This piece is the lower jaw and second handle of adjustable plumbing pliers, 30,000 a year, used wet. Datum: bolt axis at the smallest setting, jaws toward +Y, halves meeting at Z 0, jaws 9° open past parallel. Angles are from +X.

- Other half's shank: 22.3 mm wide, its edges rounded 2 mm, then ground 0.4 mm down to a 20.7 mm flat at Z 0, centred on the bolt at −44.5°, Z −4.5 to 0. The bolt slides 40.2 mm along it once its flats lie along the shank, after 50° more opening, clockwise. Opening must stop just beyond.
- Past the shank the other half rises to Z 4.5: its jaw above a line through (−2.9, 15.5) at 10.5°, its handle below one through (34.8, −73) at 8.6°. From shank to handle its inner edge runs from (19.9, −35.4) to (28.1, −71.2). Its grip, 15.2 × 11.6 mm, starts at (35.3, −76.2) and leans 8.6° from −Y toward +X; at the far end this piece must stop short of it.
- At the far end the jaws must still close 3° past parallel.
- Upper teeth: from (−1.1, 22.4) at 49.5°, 33 × 9 mm.
- Bolt: 8.2 mm round, 6.35 mm across flats; must turn with this piece. Its nut bears at Z 4.58.
- Grip hollow: from (−27.6, −77.8), leaning 18.2° from −Y toward −X; 12.6 × 8.6 mm, 10 wide at 82 mm, then bent 9.5° inward, ending at 125 mm.
- Handle load: 530 N, 160 mm from the bolt.

Two things happen at the bolt: it must be driven round, and the opening must stop just after its flats line up with the shank. A double-D hole, 8.4 mm round and 6.55 mm across flats, drives it. The flats stand at 5.5°, which is −44.5° plus the 50° of opening.

Parallel to them, two walls 11.8 and 11.5 mm from the bolt leave a 23.3 mm channel for the 22.3 mm shank. About a degree past alignment a wall meets the shank's edge. A third wall, through (−10, −40), ends the closing at the wide settings, and the inner edge is hollowed for that stroke.

The lap between the walls is 4.5 mm thick, and the jaw returns to 9 mm before its first tooth. The teeth stand at 40.5°, parallel to the upper ones after 9° of closing.

I choose 42CrMo4, forged with 6° draft. The walls are milled because they are stops, with a 1 mm radius at the foot. The hole and teeth are broached before hardening.

CAD program (CadQuery, mm):

```python
"""Pivot half."""

from math import sin, tan
import cadquery as cq

THICK = 9  # jaws and shanks; the laps are half of it
DRAFT, EDGE_R = 6, 2
STOCK = 0.4  # left by coining on the faces that are ground
JAW_STOCK = 1.5  # forged over the teeth
FLIP_X = cq.Location((0, 0, 0), (180, 0, 0))
FLIP_Y = cq.Location((0, 0, 0), (0, 180, 0))
SLOT_ANGLE = -44.5
RELEASE = 50  # the handles open this much further to line the flats up with the slot
KEY = cq.Location((0, 0, 0), (0, 0, SLOT_ANGLE + RELEASE))
KEY_D, KEY_FLATS = 8.4, 6.55  # double-D hole
LOWER_JAW_ANGLE = 40.5
LOWER_JAW, LOWER_TEETH = cq.Location((10.4, 14.3, 0), (0, 0, LOWER_JAW_ANGLE)) * FLIP_X, 14
TOOTH_PITCH = 2.5
ROOT_R = 0.5
BLEND = (-4.5, 0.6, 5)  # x, y and radius of the hollow in which the lower jaw leaves its lap
PIVOT_COLLAR = cq.Location((-27.6, -77.8, 0), (0, 0, -18.2)) * FLIP_Y
HANDLE_T, HANDLE_R = 8.6, 2.5  # as forged under the grip
HANDLE_ROOT, HANDLE_W = 6, 12.8
KNEE, KNEE_W, KNEE_R, KNEE_ANGLE = 82, 10, 150, 9.5
TAIL, TAIL_W, TAIL_R = 39.5, 8.8, 7
POINT, POINT_R = 5.5, 3
RUN_OUT = 0.5  # the ground sides end this far above the collar
WALL_R = 1  # the pivot half's walls are milled; they are the stops
JAW_WALL = KEY * FLIP_X * cq.Location((0, -11.8, 0))  # ends the opening in the first seats
OPEN_WALL = KEY * FLIP_Y * cq.Location((0, -11.5, 0))  # ends it in the others
SHUT_WALL = cq.Location((-10, -40, 0), (0, 0, 94)) * FLIP_X  # ends the closing in the wide seats, short of the other grip


def placed(frame, corners):
    """Corners (x, y, radius) of a frame, in the piece's coordinates."""
    return [(*(frame * cq.Location((x, y, 0))).toTuple()[0][:2], r) for x, y, r in corners]


def handle_corners(root_r=30):
    """Down the inner side, round the point and up the outer side."""
    knee = cq.Location((0, -KNEE, 0), (0, 0, -KNEE_ANGLE / 2))
    tail = cq.Location((0, -KNEE, 0), (0, 0, -KNEE_ANGLE)) * cq.Location((0, -TAIL, 0))
    return [
        (-HANDLE_W / 2, HANDLE_ROOT, root_r),
        *placed(knee, [(-KNEE_W / 2, 0, KNEE_R)]),
        *placed(tail, [(-TAIL_W / 2, 0, TAIL_R), (0, -POINT, POINT_R), (TAIL_W / 2, 0, TAIL_R)]),
        *placed(knee, [(KNEE_W / 2, 0, KNEE_R)]),
        (HANDLE_W / 2, HANDLE_ROOT, root_r),
    ]


PIVOT_OUTLINE = [
    (4.2, 11, 3), (-2, 11, 14), (-9.4, 7.2, 5),
    *placed(PIVOT_COLLAR, handle_corners()[::-1]),
    (-11, -41.5, 100),
    (8.4, -12, 120), (33.8, 18.5, 25),
    *placed(LOWER_JAW, [(33, 3.1, 3), (33, -JAW_STOCK, 2.6)]),
]
# the handle with its shank, closed across the lap
GRIP_OUTLINE = [
    (-9.4, 7.2, 5),
    *placed(PIVOT_COLLAR, handle_corners()[::-1]),
    (-11, -41.5, 100),
    (8.4, -12, 5),
]


def outline(corners):
    """A closed polyline with its corners (x, y, radius) rounded."""
    points = [cq.Vector(x, y, 0) for x, y, _ in corners]
    arcs = []
    for i, (_, _, r) in enumerate(corners):
        p = points[i]
        back = (points[i - 1] - p).normalized()
        ahead = (points[(i + 1) % len(points)] - p).normalized()
        half_angle = back.getAngle(ahead) / 2
        setback = r / tan(half_angle)
        middle = p + (back + ahead).normalized() * (r / sin(half_angle) - r)
        arcs.append((p + back * setback, middle, p + ahead * setback, r))

    wire = cq.Workplane("XY").moveTo(*arcs[-1][2].toTuple()[:2])
    for start, middle, end, r in arcs:
        wire = wire.lineTo(*start.toTuple()[:2])
        if r:
            wire = wire.threePointArc(middle.toTuple()[:2], end.toTuple()[:2])
    return wire.close()


def drafted(corners, thick, radius):
    """A flat body with draft to both sides of the parting, and rounded edges."""
    return (
        outline(corners)
        .extrude(thick / 2, taper=DRAFT)
        .faces(">Z").edges().fillet(radius)
        .mirror("XY", union=True)
    )


def forged():
    """The half with its sides ground; the ground sides run out where the grip begins."""
    ground = (
        cq.Workplane("YZ")
        .polyline([
            (RUN_OUT - THICK / 2, 0),
            (RUN_OUT, -THICK / 2),
            (200, -THICK / 2),
            (200, THICK / 2),
            (RUN_OUT, THICK / 2),
        ])
        .close()
        .extrude(100, both=True)
    )
    below_root = (
        cq.Workplane("XY")
        .box(200, 200, 2 * THICK)
        .translate((0, HANDLE_ROOT - 100, 0))
    )
    body = drafted(PIVOT_OUTLINE, THICK + 2 * STOCK, EDGE_R).intersect(
        cq.Workplane(obj=ground.val().moved(PIVOT_COLLAR))
    )
    grip = drafted(GRIP_OUTLINE, HANDLE_T, HANDLE_R).intersect(
        cq.Workplane(obj=below_root.val().moved(PIVOT_COLLAR))
    )
    return body.union(grip)


def recess(step, radius, length=120):
    """The room over a lap, from a step onward."""
    room = (
        cq.Workplane("XY")
        .box(160, length, THICK, centered=(True, False, False))
        .edges("<Y and <Z").fillet(radius)
    )
    return cq.Workplane(obj=room.val().moved(step))


def pivot_room(radius):
    return (
        recess(OPEN_WALL, radius)
        .union(recess(SHUT_WALL, radius))
        .intersect(recess(JAW_WALL, radius))
    )


def tooth_gaps(teeth, root):
    """The vees of a jaw, in its frame; `root` is the corner before the first tooth."""
    half, clear = TOOTH_PITCH / 2, 2 * JAW_STOCK
    vees = [root, *[(k * half, half * (k % 2), ROOT_R * (k % 2)) for k in range(2 * teeth)]]
    return [*vees, (vees[-1][0] + half + clear, -clear, 0), (root[0] - root[1] - clear, -clear, 0)]


def lower_gaps():
    return outline(placed(LOWER_JAW, tooth_gaps(LOWER_TEETH, BLEND))).extrude(THICK, both=True)


def double_d(diameter, flats):
    return (
        cq.Workplane("XY")
        .circle(diameter / 2)
        .extrude(THICK, both=True)
        .intersect(cq.Workplane("XY").box(2 * diameter, flats, 3 * THICK))
        .rotate((0, 0, 0), (0, 0, 1), SLOT_ANGLE + RELEASE)
    )


result = (
    forged()
    .cut(pivot_room(WALL_R))
    .cut(lower_gaps())
    .cut(double_d(KEY_D, KEY_FLATS))
)
```
